Half a toy gearbox housing, closed sideways over motor and gears; 100,000 a year. Datum: output axis at the parting; x forward, y up, z outward.

- Motor along x: Ø20.1, flats at z ±7.55, x -55.2 to -30.2; nose Ø6.15 x 1.7, tail Ø10 x 2.3. Solder tabs at x -52.7, y ±6, 1.4 mm off the flat, Ø1.2 leads already on. One lead returns forward outside, at y 4.
- Output gear Ø18.8; collar Ø6.6 to z 2.5; hub Ø5, tapering 0.6 degrees a side, to z 6. Its shaft, 2 mm square, runs on out through this half to z 38.
- Ø2 axles at (-21, -6) and (-12.6, -0.1) reach z 7.5; their gears reach z 5.9.
- Other half: ST2.2 x 6.5 screws at (-23, 7.2) and (13.6, 0), in Ø4.4 bosses standing 1 mm past the parting.
- Deck above, at y 11.3, with Ø2.5 x 2 pegs at x -15 and 9.
- Fixed pins of the legs reach in to z 11.1 at x -31.

Stall torque at the output: 68 N mm.

This half goes on last, over a motor that is already wired, so nothing may need threading. I mould it in ABS with 1.1 mm walls round the gears, and its core forms the whole room.

Over the gears and most of the motor it stops at z 8.8, 2.3 mm short of the legs' pins. Only the solder tabs need more, so a hood covers them, out to z 11.2. Two slits for the leads, narrowing from 1.5 to 1.2 mm, run from the parting into the hood at x -50.3, out of line with the tabs. Outside, two pairs of pegs with 1 mm gaps grip the returning lead.

The output hub runs in a bore that tapers as it does, with 0.2 mm of play all along. The axles end in blind seats, 2.05 mm across, whose bosses stop 0.15 mm from the gears. The screw heads sink to z 2.5, so a 6.5 mm screw reaches well into the other half.

The model, in build123d:

```python
"""Hood shell."""

import math
from build123d import *

DRAFT = 1
LEAST_DRAFT = 0.6  # on deep walls and in holes
JOURNAL_PLAY = 0.2  # on the diameter of a gear's hub
SLIP = 0.1  # of a piece that is laid or slid in
SEAT_L = 2.6  # parallel length of a hole that grips or bears
LEAD = 0.3  # lead-in chamfer
WALL = 1.2
MOTOR_X = -30.2  # front face
MOTOR_D = 20.1
MOTOR_FLATS = 15.1
MOTOR_L = 25
MOTOR_NOSE = (6.15, 1.7)
MOTOR_TAIL = (10, 2.3)
MODULE = 0.5
OUTPUT_MODULE = 0.6  # of the output gear and the pinion that drives it
WORM_D = 5
WHEEL_X = -21
WHEEL_TEETH = 14
WHEEL_PINION_TEETH = 12
MIDDLE_TEETH = 29
MIDDLE_PINION_TEETH = 12
OUTPUT_TEETH = 30
WHEEL_FACE = (-2.5, 2.3)
MIDDLE_FACE = (3.3, 5.9)
OUTPUT_COLLAR = (6.6, 2.5)
OUTPUT_JOURNAL = (5, 6)
AXLE_D = 2
AXLE_L = 14
AXLE_FOOT = -6.5
AXLE_GRIP = 0.02
END_PLAY = 0.15
BOX_R = 11.3
BOX_W = 8.8
BOX_WALL = 1.1
BOX_END_X = 18
BOX_CORNER = 6
TAIL_D = 12.8
TAIL_X = -59.8
HOOD_L = 8.5
HOOD_H = 20.4
HOOD_W = 11.2
HOOD_R = 1.6
LEAD_SLIT = (-50.3, 1.2, 8.2)  # x, width and depth from the parting; out of line with the motor's tabs
LEAD_GRIPS_X = (-8, 8)  # pairs of pegs that hold the long lead clear of the shaft
LEAD_GRIP_Z = 4
LEAD_GRIP = (1.4, 2.2, 1)  # diameter and height of a peg, and the gap in a pair
BOX_SCREWS = [(-23, 7.2), (13.6, 0)]
BOX_PEGS_X = (-15, 9)
BOX_PEG_D = 2.5
BOX_PEG_L = 2
AXLE_BOSS_D = 4.4
AXLE_BOSS_LEAD = 0.35  # its nose bears inside the gates of the gears
SPIGOT_L = 1
SCREW_SEAT_Z = 2.5
CLEAR_D = 2.4
SCREW_BOSS_D = 4.5
COUNTERBORE_D = 4.7
SCREW_CUP_D = 6.9
SLOPE = math.tan(math.radians(DRAFT))
LEAST_SLOPE = math.tan(math.radians(LEAST_DRAFT))
BASE = (Align.CENTER, Align.CENTER, Align.MIN)


def polar(origin, length, angle):
    return origin[0] + length * math.cos(math.radians(angle)), origin[1] + length * math.sin(math.radians(angle))


def heading(a, b):
    return math.degrees(math.atan2(b[1] - a[1], b[0] - a[0]))


def apex(a, from_a, b, from_b):
    """The point at two distances from a and b, left of the line from a to b."""
    span = math.dist(a, b)
    return polar(a, from_a, heading(a, b) + math.degrees(math.acos((from_a**2 + span**2 - from_b**2) / (2 * from_a * span))))


WHEEL = (WHEEL_X, -(WORM_D + MODULE * WHEEL_TEETH) / 2)
MIDDLE = apex(WHEEL, MODULE * (WHEEL_PINION_TEETH + MIDDLE_TEETH) / 2, (0, 0), OUTPUT_MODULE * (MIDDLE_PINION_TEETH + OUTPUT_TEETH) / 2)
MOTOR_BACK_X = MOTOR_X - MOTOR_L
CRADLE_X = MOTOR_BACK_X - 2 * SLIP


def turned(*outline):
    """A solid of revolution about Z through (radius, z) points."""
    with BuildPart() as solid:
        with BuildSketch(Plane.XZ):
            Polygon((0, outline[0][1]), *outline, (0, outline[-1][1]), align=None)
        revolve(axis=Axis.Z)
    return solid.part


def peg(d, root, tip, lead=LEAD, slope=SLOPE):
    """A round boss along Z, d across at its root, chamfered at its tip."""
    r = d / 2 - abs(tip - root) * slope
    return turned((d / 2, root), (r, tip - math.copysign(lead, tip - root)), (r - lead, tip))


def bore(d, mouth, floor, slope=0, through=False, lead=LEAD):
    """A hole along Z, d across at its floor, with a lead-in at each mouth."""
    step, r = math.copysign(lead, floor - mouth), d / 2 + abs(floor - mouth) * slope
    end = [(d / 2, floor - step), (d / 2 + lead, floor)] if through else [(d / 2, floor)]
    return turned((r + lead, mouth), (r, mouth + step), *end)


def seat(d, mouth, floor, length=SEAT_L):
    """A hole along Z that is parallel for a length at its floor, and drafted from there to its mouth."""
    way, r = math.copysign(1, floor - mouth), d / 2 + (abs(floor - mouth) - length) * LEAST_SLOPE
    return turned((r + LEAD, mouth), (r, mouth + way * LEAD), (d / 2, floor - way * length), (d / 2, floor))


def slab(x0, x1, width, root, tip, corner=0.0, y=0.0, taper=LEAST_DRAFT):
    """A drafted block along Z, with these sizes at its root."""
    with BuildPart() as block:
        with BuildSketch(Plane.XY.offset(root)) as plan:
            with Locations(((x0 + x1) / 2, y)):
                Rectangle(x1 - x0, width)
            if corner:
                fillet(plan.vertices(), corner)
        extrude(amount=tip - root)
        sides = [face for face in block.faces() if abs(face.normal_at().Z) < 0.5]
        draft(sides, Plane((0, 0, root), z_dir=(0, 0, tip - root)), taper)
    return block.part


def barrel(r, x0, x1, height):
    """Half a drum along X, flattened at that height, with drafted ends."""
    with BuildPart() as drum:
        add(slab(x0, x1, 2 * r + 2, 0, height))
        with Locations(((x0 + x1) / 2, 0)):
            Cylinder(r, x1 - x0 + 2, rotation=(0, 90, 0), mode=Mode.INTERSECT)
    return drum.part


def chamber(inset):
    """The gear chamber of a shell, or the room so far inside it."""
    start = MOTOR_X + SLIP + inset
    with BuildPart() as box:
        with BuildSketch() as plan:
            with Locations((start, 0)):
                Rectangle(BOX_END_X - inset - start, 2 * (BOX_R - inset), align=(Align.MIN, Align.CENTER))
            fillet(plan.vertices().group_by(Axis.X)[-1], BOX_CORNER - inset)
        extrude(amount=BOX_W - inset, taper=LEAST_DRAFT)
        if not inset:
            fillet(box.faces().sort_by(Axis.Z)[-1].edges().filter_by_position(Axis.X, start + 1, BOX_END_X), 1)
    return box.part


def hood(inset):
    return slab(CRADLE_X - WALL + inset, CRADLE_X - WALL + HOOD_L - inset, HOOD_H - 2 * inset, 0, HOOD_W - inset, HOOD_R - inset)


def lead_slits():
    """Open to the parting, so that the hood closes over a motor that has its leads on."""
    x, width, depth = LEAD_SLIT
    with BuildPart() as slits:
        with BuildSketch(Plane.XZ):
            with Locations((x, 0)):
                Trapezoid(width + 2 * depth * SLOPE, depth, 90 - DRAFT, align=(Align.CENTER, Align.MIN))
        extrude(amount=BOX_R + 1, both=True)
    return slits.part


def shell_room(with_hood):
    """The gear chamber, the motor's cradle and the seats of the body's pegs."""
    with BuildPart() as room:
        add(chamber(BOX_WALL))
        add(barrel((MOTOR_D + SLIP) / 2, CRADLE_X, MOTOR_X + SLIP, (MOTOR_FLATS + SLIP) / 2))
        add(barrel((MOTOR_TAIL[0] + SLIP) / 2, TAIL_X + WALL, CRADLE_X + 1, TAIL_D))
        add(barrel((MOTOR_NOSE[0] + SLIP) / 2, MOTOR_X - 1, MOTOR_X + 2 * WALL, TAIL_D))
        for x in BOX_PEGS_X:
            with Locations(Location((x, BOX_R), 90)):
                add(barrel((BOX_PEG_D + SLIP) / 2, -BOX_PEG_L, 0.5, BOX_PEG_D))
        if with_hood:
            add(hood(WALL))
    return room.part


def shell(with_hood):
    """What both gearbox shells share: open toward -Z, Y upward."""
    with BuildPart() as half:
        add(chamber(0))
        add(barrel(BOX_R - 0.05, CRADLE_X - WALL, MOTOR_X + 1, BOX_W))
        add(barrel(TAIL_D / 2, TAIL_X, CRADLE_X, TAIL_D))
        if with_hood:
            add(hood(0))
        add(shell_room(with_hood), mode=Mode.SUBTRACT)
        bearing = OUTPUT_COLLAR[1] + END_PLAY
        add(peg(OUTPUT_JOURNAL[0] + 2 * WALL + JOURNAL_PLAY, BOX_W - 1, bearing, lead=0.1))
        add(bore(OUTPUT_JOURNAL[0] + JOURNAL_PLAY - 2 * BOX_W * LEAST_SLOPE, bearing, BOX_W, LEAST_SLOPE), mode=Mode.SUBTRACT)
        thrust = (MIDDLE_FACE[1] if with_hood else -WHEEL_FACE[0]) + END_PLAY
        with Locations(WHEEL, MIDDLE):  # the axles are shut in between blind seats; those of the other half hold them for assembly
            add(peg(AXLE_BOSS_D, BOX_W - 1, thrust, lead=AXLE_BOSS_LEAD))
            add(bore(AXLE_D + 0.05, thrust, AXLE_FOOT + AXLE_L + END_PLAY) if with_hood else seat(AXLE_D - AXLE_GRIP, thrust, -AXLE_FOOT), mode=Mode.SUBTRACT)
    return half.part


def screw_seats():
    with BuildPart() as seats:
        with Locations(*BOX_SCREWS):
            add(bore(COUNTERBORE_D, BOX_W, SCREW_SEAT_Z, SLOPE))
    return seats.part


with BuildPart() as half:
    add(shell(True))
    add(lead_slits(), mode=Mode.SUBTRACT)
    with Locations(*[(x, LEAD_GRIP_Z + side * (LEAD_GRIP[0] + LEAD_GRIP[2]) / 2) for x in LEAD_GRIPS_X for side in (1, -1)]):
        add(peg(LEAD_GRIP[0], BOX_W, BOX_W + LEAD_GRIP[1]))
    with Locations(*BOX_SCREWS):
        add(peg(SCREW_CUP_D, BOX_W - 1, 0, lead=0.1))
        add(bore(SCREW_BOSS_D + SLIP, 0, SPIGOT_L), mode=Mode.SUBTRACT)
        Cylinder(CLEAR_D / 2, BOX_W, align=BASE, mode=Mode.SUBTRACT)
    add(screw_seats(), mode=Mode.SUBTRACT)

result = half.part
```
